The heated well of our evaporator needs a holder for the insulation around it. Take the centre of the well's underside as datum, in mm.

The well measures 116 × 94 at the underside and 120 × 98 at its rim, 53 up. Rigid insulating boards, 6 thick and 52.5 high, stand round it; their outer faces are 132.6 and 110.6 apart. A silicone sheet, 134 × 112, covers well and boards from 53 to 54 up. The instrument's cover is 56.7 up.

Four M4 screws come up through 10 mm spacers at (±46, ±35) into the well and carry it, with its block, 1.3 kg in all. These parts hang from the underside and must stay reachable:
- heater, 66 × 30, centred
- cut-out, 16 across, at (−12, 25)
- sensor, 7 hexagon, at (−15, −25)
- earth screw at (24, 25)

The well runs at 120 °C, with a cut-out at 135 °C. We need 1,000 a year.

An open box does this job: its floor is clamped between well and spacers, and its walls keep the boards upright. I use 0.8 mm stainless steel 304, laser-cut and folded. It needs no coating at 135 °C, and it conducts heat poorly, so less spreads from the hot floor into the walls.

- Outside it is 137 × 115 mm. That leaves 1.4 mm outside the boards, enough for their square lower edges to clear the 1.2 mm inside bends.
- At 55 mm overall, the walls end 54.2 mm above the well's underside. They surround the silicone sheet and stay 2.5 mm below the cover.
- A 76 × 70 mm window opens the floor for the heater, cut-out, sensor and earth screw. It clears the cut-out's body by 2 mm and still leaves ledges about 20 and 12 mm wide under the well.
- Four 4.5 mm holes pass the screws, with about 6 mm of metal between them and the window.

The corners stay open and need no welding, because the boards are rigid.

CAD program (FreeCAD, mm):

```python
"""Tray. The insulation stands on its floor, between its walls and the well's.

z = 0 is the tray's underside; the well's underside, the brief's datum, is at z = 0.8.
"""

import FreeCAD as App
import Part
from FreeCAD import Vector

BEND_R = 1.2
CLEAR = {3: 3.4, 4: 4.5}
TRAY, TRAY_T, TRAY_WINDOW = (137, 115, 55), 0.8, (76, 70)
SPACERS = [(x, y) for x in (-46, 46) for y in (-35, 35)]


def trough(across, along, bottom, top, radius):
    """A block along y, centred on the z axis, with the two bottom edges that run along y rounded."""
    box = Part.makeBox(across, along, top - bottom, Vector(-across / 2, -along / 2, bottom))
    edges = [e for e in box.Edges
             if abs(e.CenterOfMass.z - bottom) < 1e-6 and abs(e.CenterOfMass.x) > 1]
    return box.makeFillet(radius, edges)


def channel(across, along):
    """The floor and two opposite walls, with their bends."""
    return trough(across, along, 0, high, outer).cut(
        trough(across - 2 * TRAY_T, along, TRAY_T, high, BEND_R))


x, y, high = TRAY
outer = BEND_R + TRAY_T
tray = channel(x, y - 2 * outer)
tray = tray.fuse(channel(y, x - 2 * outer).rotated(Vector(0, 0, 0), Vector(0, 0, 1), 90))
tray = tray.removeSplitter()

wide, deep = TRAY_WINDOW
window = Part.makeBox(wide, deep, TRAY_T, Vector(-wide / 2, -deep / 2, 0))
window = window.makeFillet(3, [e for e in window.Edges if e.BoundBox.ZLength > TRAY_T / 2])
holes = [Part.makeCylinder(CLEAR[4] / 2, TRAY_T, Vector(px, py, 0)) for px, py in SPACERS]
tray = tray.cut([window] + holes)

result = tray
Part.show(result)
```
